This is the bottom tray of a table-top air pump; 20,000 a year. Datum: table plane, centre, y to the rear, mm.

- Feet: 12 diameter, 3 high, at (±40, ±40).
- Lid: meets the tray at z 56.5, 112 square, R19. Its posts end at z 48.5 above the feet and take 2.9 × 9.5 screws from below.
- Pump: in a rubber sleeve, 33 diameter, 26 long, along y, centred at (23, −14, 22).
- Battery: 18.5 × 52 × 37 high, rounded to R9.25 above and below, at (−33, −1), underside z 5.
- Valves: two, one on the other, 13 wide, x −15.5, y 13 to 43, underside z 6.
- Vent valve: 20 × 10 × 11 high, centred at (21, −42, 11), bedded in neutral silicone.
- Clamp feet: z 12.5, for 2.9 screws, at (1.2, −14), (44.8, −14), (−27.9, 42), (−3.1, 42), (−33, −33), (−33, 31).
- Front: M10 air socket, z 22.
- Rear: USB-C grip 12.35 × 6.5 at x −12, z 47.3; 8 mm jack grip at x 12, z 46.4.

The pump breathes through the case. Worst load: 69 N from the pump in a drop.

The tray has to locate five bought items and still leave the mould in one piece. I mould it in PC-ABS with 2 mm walls that lean in by 6 degrees, so it draws easily. Only the three wall openings need slides.

Each item gets its own seat. Two ribs hollowed to the 33 mm sleeve carry the pump, two forks, 17.5 mm high, keep the battery upright, low ribs carry the valves, and two small forks take the vent valve. Six bosses, 5.8 mm across at the top, take the clamp screws. The one beside the wall is tied to it.

Four hollow towers bring the case screws up to the lid's posts. Their 6.1 mm bores pass the 5.5 mm screw heads, and the feet sit in 0.5 mm recesses over them, so no screw shows. Ten slots of 2 × 18 mm in the floor let the pump breathe. The USB opening is 13.5 × 7.5 mm and the jack's 9 mm, which clears both grips.

The part in CadQuery (millimetres):

```python
"""Lower shell."""

import math
import cadquery as cq

BARB_L = 7
LINK_GAP = 2
LINK_SPAN = 2 * BARB_L + LINK_GAP
GLUE_LINE = 0.1
UNIT, UNIT_R, UNIT_H, UNIT_TAPER, UNIT_EDGE, WALL = 112, 19, 60, 6, 3, 2
PANEL_T = 1.5
DECK_Z = UNIT_H - PANEL_T - WALL  # the shells meet here
FOOT_D, FOOT_H, FOOT_SUNK = 12, 3, 0.5
BASE_Z = FOOT_H - FOOT_SUNK
FLOOR_Z = BASE_Z + WALL
TOWERS = [(x * 40, y * 40) for x in (-1, 1) for y in (-1, 1)]  # case screws, each under a foot
TOWER_TOP, TOWER_D, TOWER_BORE = 48.5, 9, 6.1
VENTS, VENT = [(x, -35) for x in range(-18, 19, 4)], (2, 18)
BIG_SCREW = (2.9, 9.5, 5.5)
PILOT, LEAD_IN, ROOT_R = 0.8, 0.4, 0.6
AXIS_Z = 22  # air port and pump
PORT_THREAD = (10, 0.75)
PUMP_X = 23
PUMP_PORT_Y = 18
PORT_SPREAD = 8
PUMP_HEAD = (32, 24)
PUMP_SLEEVE = (33, 26)
PUMP_CLAMP_Y = -14
VALVE_W = 13
VALVE_H = 2 * PORT_SPREAD
VALVE_CLAMP_Y = 42
VALVE_X = PUMP_X - PUMP_HEAD[0] / 2 - LINK_SPAN - VALVE_W / 2
DUMP, DUMP_AT, DUMP_SEATS, DUMP_CHEEK = (20, 10, 11), (11, -42, FLOOR_Z + 6.5), (12, 29), 6  # the vent valve: its size, the root of its nozzle, and its two forks
BATTERY, BATTERY_AT, BATTERY_Z = (18.5, 52, 37), (-33, -1), FLOOR_Z + 0.5  # two 18500 cells
CRADLE_Y, CRADLE_H, CRADLE_T, CRADLE_CHEEK, CRADLE_PLAY = (-19, 7), 18, 1.5, 4.8, 0.25
BOSS_TOP = FLOOR_Z + 8
RIB = 1.3
CLAMP_FOOT = 5.5
CLAMPS = {"Pump clamp": ((PUMP_X, PUMP_CLAMP_Y), 0, PUMP_SLEEVE[0] / 2 - 0.2),
          "Valve clamp": ((VALVE_X, VALVE_CLAMP_Y), 0, VALVE_W / 2 + 0.4),
          "Battery clamp": (BATTERY_AT, 90, BATTERY[1] / 2 + 0.5)}
BOARD_Z = 48.9
USB_X, USB, USB_HOLE = -12, (9, 7, 3.2), (13.5, 7.5, 1)  # USB-C; the hole, with its corners, passes the largest grip, 12.35 x 6.5
JACK_X = 12
JACK = (5.8, 11.8, 5)
JACK_HOLE = 9
DRAFT = 1


def post(at, z0, z1, d, draft=DRAFT, root=0):
    """A round post or core pin from z0 to its free end at z1, where it is d across. A rounded root on a pin gives its hole a lead-in."""
    high, slope = abs(z1 - z0), math.tan(math.radians(draft))
    foot = d / 2 + (high - root) * slope
    plane = cq.Plane(origin=(*at, z0), xDir=(1, 0, 0), normal=(0, -1 if z1 > z0 else 1, 0))
    profile = (
        cq.Workplane(plane)
        .moveTo(foot, root)
        .lineTo(d / 2, high)
        .lineTo(0, high)
        .lineTo(0, 0)
        .lineTo(foot + root, 0)
    )
    if root:
        profile = profile.radiusArc((foot, root), 1.2 * root)
    return profile.close().revolve(360, (0, 0, 0), (0, 1, 0))


def pilots(spots, top, bottom, screw):
    """Holes for thread-forming screws."""
    return [post(at, top, bottom, PILOT * screw[0] - 0.1, DRAFT / 2, LEAD_IN) for at in spots]


def tub(length, width, radius, deep, taper, edge):
    """A block that narrows from its rim at z = 0 to a rounded floor at z = deep."""
    rim = cq.Sketch().rect(length, width).vertices().fillet(radius)
    return (
        cq.Workplane("XY")
        .placeSketch(rim)
        .extrude(deep, taper=taper)
        .faces(">Z" if deep > 0 else "<Z")
        .edges()
        .fillet(edge)
    )


CLAMP_SCREWS = [(at[0] + side * (reach + CLAMP_FOOT) * math.cos(math.radians(angle)),
                 at[1] + side * (reach + CLAMP_FOOT) * math.sin(math.radians(angle)))
                for at, angle, reach in CLAMPS.values() for side in (-1, 1)]


def wall_holes():
    """The air port in front, and the two sockets at the rear."""
    y = UNIT / 2 - 8
    port = cq.Workplane("XZ", origin=(0, -y, AXIS_Z + 0.1)).circle(PORT_THREAD[0] / 2 + 0.2).extrude(12)
    usb = (
        cq.Workplane("XZ", origin=(USB_X, y, BOARD_Z - USB[2] / 2))
        .rect(USB_HOLE[0], USB_HOLE[1])
        .extrude(-12)
        .edges("|Y")
        .fillet(USB_HOLE[2])
    )
    jack = cq.Workplane("XZ", origin=(JACK_X, y, BOARD_Z - JACK[2] / 2)).circle(JACK_HOLE / 2).extrude(-12)
    return [port, usb, jack]


def floor_holes():
    """The towers' bores and the vents, open from below."""
    seat = TOWER_TOP - WALL
    vents = (
        cq.Workplane("XY", origin=(0, 0, BASE_Z))
        .pushPoints(VENTS)
        .rect(*VENT)
        .extrude(WALL)
        .edges("|Z")
        .fillet(0.7)
    )
    return [h for at in TOWERS for h in (post(at, BASE_Z, seat, TOWER_BORE, root=LEAD_IN), post(at, seat, TOWER_TOP, BIG_SCREW[0] + 0.3))] + [vents]


def battery_cradles():
    """Two forks that keep the pack upright; their outer cheeks run into the wall."""
    half, inner = BATTERY[0] / 2 + CRADLE_PLAY, BATTERY_AT[0] + BATTERY[0] / 2 + CRADLE_CHEEK
    flare = half + CRADLE_H * math.tan(math.radians(DRAFT))
    slot = (
        cq.Workplane("XZ", origin=(BATTERY_AT[0], 0, BATTERY_Z))
        .polyline([(-half, 0), (half, 0), (flare, CRADLE_H), (-flare, CRADLE_H)])
        .close()
        .extrude(UNIT / 2, both=True)
        .edges("|Y")
        .edges("<Z")
        .fillet(half - 0.5)
    )
    return (
        cq.Workplane("XY", origin=(0, 0, FLOOR_Z - 0.5))
        .pushPoints([((inner - UNIT / 2) / 2, y) for y in CRADLE_Y])
        .rect(UNIT / 2 + inner, CRADLE_T)
        .extrude(CRADLE_H, taper=DRAFT / 2)
        .cut(slot)
    )


def vent_valve_forks():
    """Two forks that the vent valve is pushed into; their front cheeks run into the wall."""
    half, low = DUMP[1] / 2 + GLUE_LINE, DUMP_AT[2] - DUMP[2] / 2
    flare = half + DUMP_CHEEK * math.tan(math.radians(DRAFT))
    slot = (
        cq.Workplane("YZ", origin=(0, DUMP_AT[1], low))
        .polyline([(-half, 0), (half, 0), (flare, DUMP_CHEEK), (-flare, DUMP_CHEEK)])
        .close()
        .extrude(UNIT / 2, both=True)
    )
    return (
        cq.Workplane("XY", origin=(0, 0, FLOOR_Z - 0.5))
        .pushPoints([(x, DUMP_AT[1] + half + WALL - DUMP[1]) for x in DUMP_SEATS])
        .rect(RIB, 2 * DUMP[1])
        .extrude(DUMP_CHEEK + 1, taper=DRAFT / 2)
        .cut(slot)
    )


outside = tub(UNIT, UNIT, UNIT_R, BASE_Z - DECK_Z, UNIT_TAPER, UNIT_EDGE).translate((0, 0, DECK_Z))
room = tub(UNIT - 2 * WALL, UNIT - 2 * WALL, UNIT_R - WALL, FLOOR_Z - DECK_Z, UNIT_TAPER, UNIT_EDGE - WALL).translate((0, 0, DECK_Z))
sleeve = (
    cq.Workplane("XZ", origin=(PUMP_X, PUMP_CLAMP_Y, AXIS_Z))
    .circle(PUMP_SLEEVE[0] / 2)
    .extrude(PUMP_SLEEVE[1] / 2, both=True)
)
within = tub(UNIT - WALL, UNIT - WALL, UNIT_R, FLOOR_Z - 1 - DECK_Z, UNIT_TAPER, UNIT_EDGE - 1).translate((0, 0, DECK_Z))

shell = outside.cut(room)

# Cradles for the pump, the battery and the vent valve, and a seat for the reversing valves
pump_ribs = (
    cq.Workplane("XY", origin=(0, 0, FLOOR_Z - 0.5))
    .pushPoints([(PUMP_X, PUMP_CLAMP_Y + y) for y in (-9, 9)])
    .rect(PUMP_SLEEVE[0] - 3, RIB)
    .extrude(BOSS_TOP - FLOOR_Z - 0.5, taper=DRAFT)
)
valve_ribs = (
    cq.Workplane("XY", origin=(0, 0, FLOOR_Z))
    .pushPoints([(VALVE_X, y) for y in (PUMP_PORT_Y, VALVE_CLAMP_Y)])
    .rect(VALVE_W, RIB)
    .extrude(AXIS_Z - VALVE_H - FLOOR_Z, taper=DRAFT)
)
shell = (
    shell.union(pump_ribs)
    .cut(sleeve)
    .union(battery_cradles().intersect(within))
    .union(vent_valve_forks().intersect(within))
    .union(valve_ribs)
)

# Bosses for the clamps; the one beside the wall is tied to it
for at in CLAMP_SCREWS:
    shell = shell.union(post(at, FLOOR_Z, BOSS_TOP, 2 * BIG_SCREW[0], root=ROOT_R))
tie = (
    cq.Workplane("XY", origin=(CLAMP_SCREWS[1][0] + 3.2, PUMP_CLAMP_Y, FLOOR_Z - 0.5))
    .rect(3.2, 3.2)
    .extrude(BOSS_TOP - FLOOR_Z + 0.5, taper=DRAFT)
)
shell = shell.union(tie)
for hole in pilots(CLAMP_SCREWS, BOSS_TOP, FLOOR_Z - 0.4, BIG_SCREW):
    shell = shell.cut(hole)

for at in TOWERS:
    shell = shell.union(post(at, FLOOR_Z, TOWER_TOP, TOWER_D, root=ROOT_R))
for hole in [post(at, BASE_Z, FOOT_H, FOOT_D + 0.2) for at in TOWERS] + floor_holes() + wall_holes():
    shell = shell.cut(hole)

result = shell
```
